- A finger-lifted spring clip for the end of a chip holder where tall fittings stand.
- Datum: the axis of an M4 stud, with the plate's top as height zero. The root's underside lies at 9 mm.
- The root is clamped between a ring below (2.75 to 5.15 mm radius) and a nut's boss above (to 3.15 mm radius). With the nut backed off it must tilt up to 10° on the stud without binding.
- The foot presses 72.5 mm from the axis, on chips 1 to 4 mm thick that start about 44 mm out.
- Press with 1 to 3 N when the root is clamped.
- With the nut tight, the foot lifts at least 20 mm and springs back. The finger needs no more than 5 N.
- Washed in water and detergent, 4 to 50 °C.
- 600 a year.

With 69 mm free beyond the boss, stainless spring strip 0.5 mm thick, tapering from 10.5 to 6 mm, has a rate of about 0.17 N/mm. The first bend, made 7° sharper than drawn, preloads the foot by 8 mm and gives 1.5 N on a slide and 2 N on a 4 mm chip.

Lifting 20 mm takes 4.8 N and puts 770 MPa beside the boss. The eye's narrower section is worse, up to about 1,020 MPa by estimate, so the strip needs a yield of 1,100 MPa and the lift needs testing.

The leaf runs nearly level to a knee at 58.5 mm, then falls at about 22°. A straight leaf would fall at only 8°, and a 4 mm chip takes away 5° of that, which leaves the foot barely lowest.

The 4.3 mm eye still passes the stud at 10° of tilt. Blanks are laser-cut and bent to a 2 mm inside radius, four thicknesses.

The model, in OpenSCAD:

```openscad
// Long clip. The origin is on the stud's axis at the root's underside, 9 mm above the plate's top.

$fn = 96;

TIP_W = 6;
LONG_EYE_D = 4.3;
BEND_R = 2;
TOE_ANGLE = 25;
LONG_T = 0.5;
LONG_L = 77;
LONG_ROOT_W = 10.5;
LONG_FOOT = 72.5;
SLOPE_FROM = 7.5;
KNEE = 58.5;
KNEE_DROP = 3.5;
COLLAR_H = 9;
BEND_STEPS = 16;

// Corners of a leaf's mid-line: flat root, knees as [x, drop], the foot on the plate, the turned-up toe.
function centre_line(knees, foot_x, height, length, t) =
    let (
        last = knees[len(knees) - 1],
        fall = atan2(height - last[1], foot_x - last[0]),
        rise = TOE_ANGLE,
        foot_drop = height + (BEND_R + t / 2) * (cos((rise - fall) / 2) / cos((rise + fall) / 2) - 1),
        end_x = length + t,
        corners = [
            [-LONG_ROOT_W, 0],
            each knees,
            [foot_x, foot_drop],
            [end_x, foot_drop - (end_x - foot_x) * tan(rise)]
        ]
    )
    [for (c = corners) [c[0], t / 2 - c[1]]];

function heading(a, b) = atan2(b[1] - a[1], b[0] - a[0]);
function along(h) = [cos(h), sin(h)];
function normal(h) = [-sin(h), cos(h)];

// Points of the bend at corner b, shifted sideways by d from the mid-line of radius r.
function bend(a, b, c, r, d) =
    let (
        h = heading(a, b),
        turn = heading(b, c) - h,
        s = sign(turn),
        centre = b - r * tan(abs(turn) / 2) * along(h) + s * r * normal(h)
    )
    [for (i = [0 : BEND_STEPS]) centre + (d - s * r) * normal(h + turn * i / BEND_STEPS)];

// One face of the leaf, at distance d from its mid-line.
function side(line, r, d) =
    let (n = len(line))
    [
        line[0] + d * normal(heading(line[0], line[1])),
        for (i = [1 : n - 2]) each bend(line[i - 1], line[i], line[i + 1], r, d),
        line[n - 1] + d * normal(heading(line[n - 2], line[n - 1]))
    ];

function reversed(v) = [for (i = [len(v) - 1 : -1 : 0]) v[i]];

LONG_LINE = centre_line([[SLOPE_FROM, 0], [KNEE, KNEE_DROP]], LONG_FOOT, COLLAR_H, LONG_L, LONG_T);

module leaf_profile(line, t) {
    r = BEND_R + t / 2;
    polygon(concat(side(line, r, -t / 2), reversed(side(line, r, t / 2))));
}

module leaf_outline(length, root_w, eye_d) {
    tip_x = length - TIP_W / 2;
    difference() {
        hull() {
            circle(d = root_w);
            translate([tip_x, 0]) circle(d = TIP_W);
        }
        circle(d = eye_d);
    }
}

module clip(line, length, root_w, eye_d, t) {
    intersection() {
        rotate([90, 0, 0])
            linear_extrude(height = 2 * root_w, center = true)
                leaf_profile(line, t);
        linear_extrude(height = 2 * length, center = true)
            leaf_outline(length, root_w, eye_d);
    }
}

clip(LONG_LINE, LONG_L, LONG_ROOT_W, LONG_EYE_D, LONG_T);
```
